A robot's computer (104 x 150 mm, 1.5 kg, 50 W), radio (92 x 62), network switch (44 x 80), satellite receiver (36 x 44) and controller board (130 x 100, holes at 120 x 90) need a common carrier that can be lifted out of the hull in one go. It sits on four rubber mounts with M6 studs at x ±172 and y ±88 mm from its middle, between battery cables that leave 387 mm across, and in 230 mm from front to back. Each boxed unit has two M4 screws at opposite corners of its 3 mm thick foot, the board's underside needs air, and 200 sets are built a year.

A flat plate is enough: the load is little more than 2 kg and the rubber mounts take the shocks. I cut it from 5052 sheet, 372 x 204 mm, which leaves 7.5 mm to the battery cable on each side. Aluminium also spreads the computer's heat.

The thickness of 4 mm gives the M4 screws one diameter of thread, so the units screw straight into the plate, without loose nuts below. The laser cuts all the holes, and the threads follow in a jig.

The computer fills the -x side. The board lies beside it toward -y, with the radio behind it, and switch and receiver stand at the +x edge. Four 4.2 mm holes take pressed-in M3 standoffs, which hold the board 8 mm above the plate. Clearance holes of 6.6 mm drop over the mounts' studs.

The model, in CadQuery:

```python
"""Electronics tray."""

import cadquery as cq

TRAY_L = 204
TRAY_T = 4
PILLARS = (172, 88)
SHELF_UNITS = {"Computer": ((-92, 0), (104, 150, 58)), "Radio": ((35, 62), (92, 62, 32)), "Ethernet switch": ((140, -32), (44, 80, 34)), "Satellite receiver": ((130, 50), (36, 44, 20))}
BOARD_AT = (42, -42)
BOARD_PITCH = (120, 90)
SIDES = (-1, 1)
CLEAR = {3: 3.4, 4: 4.5, 5: 5.5, 6: 6.6, 8: 9, 10: 11, 12: 13.5, 16: 17.5}  # clearance holes


def grid(dx, dy, at=(0, 0)):
    return [(at[0] + i * dx / 2, at[1] + j * dy / 2) for i in SIDES for j in SIDES]


def unit_feet(at, size):
    """The two screws of a boxed unit, at opposite corners of its foot."""
    return [(at[0] + s * (size[0] / 2 + 6), at[1] + s * (size[1] / 2 - 8)) for s in SIDES]


tray = (
    cq.Workplane("XY")
    .rect(2 * PILLARS[0] + 28, TRAY_L)
    .extrude(-TRAY_T)
    .edges("|Z")
    .fillet(8)
    .pushPoints(grid(*(2 * v for v in PILLARS)))
    .hole(CLEAR[6])
    .pushPoints([p for unit in SHELF_UNITS.values() for p in unit_feet(*unit)])
    .hole(4)
    .pushPoints(grid(*BOARD_PITCH, BOARD_AT))
    .hole(4.2)  # M3 clinch standoffs
)

result = tray
```
